Front housing of a compact rotary drive in a surgical robot's head. It joins bearing, reducer and the link that the drive moves. Each robot has two, so 200 are needed a year. Heights run from the output face toward the motor.

1. Crossed roller bearing 20 × 36 × 8, at 4 to 12 mm. A ring screwed on from the front, with six M2 on a 39.6 mm circle, must clamp its outer race.
2. A flexible gear cup, up to 27.8 mm across, turns inside from 14 mm on.
3. Its toothed ring, 40 × 5 mm, starts at 31.2 mm and has six M2.5 screws on a 35 mm circle. The motor's housing centres on the rear half of the ring.
4. The link's bore is 45 mm, from 14 to 28 mm. Three radial M3 screws at 21 mm hold it, at −65°, −110° and −155°.
5. A 3 mm stop pin stands out of the front at 20.2 mm radius, at 30°.
6. Torque: 25 N m for moments.

Gear and bearing must run true to each other, so this is a turned part, in 6061. The bearing seat and the outside that fits the link are cut in one chucking; the ring's seat follows in soft jaws.

The front face lies at 4.1 mm, so the bearing stands 0.1 mm proud and the clamping ring nips it. Behind it a 30.5 mm bore clears the gear cup by 1.4 mm all round and leaves a shoulder for the bearing.

The toothed ring sits 2.4 mm deep in a 40 mm seat, and the rest of it centres the motor. At 25 N m its screws share 25 / 0.0175 = 1.4 kN, or 240 N each, which friction under the ring must hold. At a coefficient of 0.15 that takes 240 / 0.15 = 1.6 kN of clamping force from each screw. Stainless screws of class 70 give about 1.1 kN, and the ring would slip at 17 N m, so the screws must be steel of class 12.9, tightened to 2 kN; their threads are 6.5 mm long.

The outside is 44.96 mm, with a 47 mm shoulder at 28 mm for the link to stop on. The stop pin's hole is 9.5 mm deep and lies midway between two M2 holes, where the narrow rim has room for it.

The model, in OpenSCAD:

```openscad
// Gear housing.

$fn = 96;

PRESS = 0.02;  // the stop pin's hole is twice this much wide, as the pin is glued in
LINK_SEAT = [14, 28];
DRIVE_D = 47;
DRIVE_SEAT_D = 45;
ROLLER_Z = [4, 12];
SPLINE_Z = 31.2;
SPLINE = 5;
SPLINE_PCD = 35;
RING_PCD = 39.6;
DRIVE_PIN = 3;
DRIVE_PIN_AT = [20.2, 30];  // radius, angle

PITCH = [[2, 0.4], [2.5, 0.45]];
DRILL_POINT = 0.182;  // the height of a 140 degree point over its diameter

RING_NIP = 0.1;
RING_ANGLES = [65, 110, 155];
RING_SCREW_Z = (LINK_SEAT[0] + LINK_SEAT[1]) / 2;
HOUSING_FACE = ROLLER_Z[0] + RING_NIP;
JOINT = SPLINE_Z + SPLINE / 2;
BORE_D = 30.5;
// corners (diameter, z)
GEAR_HOUSING = [
    [36.4, HOUSING_FACE],
    [DRIVE_SEAT_D - 0.6, HOUSING_FACE],
    [DRIVE_SEAT_D - 0.04, ROLLER_Z[0] + 0.6],
    [DRIVE_SEAT_D - 0.04, LINK_SEAT[1]],
    [DRIVE_D, LINK_SEAT[1]],
    [DRIVE_D, JOINT - 0.1],
    [40.6, JOINT - 0.1],
    [40, JOINT - 0.4],
    [40, SPLINE_Z],
    [BORE_D, SPLINE_Z],
    [BORE_D, ROLLER_Z[1]],
    [36, ROLLER_Z[1]],
    [36, ROLLER_Z[0] + 0.3]
];

eps = 0.01;

// Revolves a section of corners (diameter, z) about z.
module turned(section) {
    rotate_extrude()
        polygon([for (c = section) [c[0] / 2, c[1]]]);
}

// A blind hole up from z = 0, with a drill point.
module drilled(d, depth) {
    turned([[0, -eps], [d, -eps], [d, depth], [0, depth + DRILL_POINT * d]]);
}

// A blind tapped hole up from z = 0; the thread is drawn plain, at the major diameter.
module tapped(m, length) {
    pitch = lookup(m, PITCH);
    d = m - pitch;
    depth = length + 3 * pitch;
    turned([[0, -eps], [m, -eps], [m, length], [d, length],
            [d, depth], [0, depth + DRILL_POINT * d]]);
}

module on_circle(pcd, count) {
    for (k = [0 : count - 1])
        rotate([0, 0, 360 * k / count])
            translate([pcd / 2, 0, 0])
                children();
}

difference() {
    turned(GEAR_HOUSING, $fn = 288);

    // ring screws
    translate([0, 0, HOUSING_FACE])
        on_circle(RING_PCD, 6)
            tapped(2, 6.5);

    // spline screws
    translate([0, 0, SPLINE_Z])
        on_circle(SPLINE_PCD, 6)
            mirror([0, 0, 1])
                tapped(2.5, 6.5);

    // stop pin
    rotate([0, 0, DRIVE_PIN_AT[1]])
        translate([DRIVE_PIN_AT[0], 0, HOUSING_FACE])
            drilled(DRIVE_PIN + 2 * PRESS, 9.5);

    // radial M3 threads, through the wall
    for (a = RING_ANGLES)
        rotate([0, 0, -a])
            translate([DRIVE_SEAT_D / 2 + eps, 0, RING_SCREW_Z])
                rotate([0, -90, 0])
                    cylinder(d = 3, h = (DRIVE_SEAT_D - BORE_D) / 2 + 0.1 + eps);
}
```
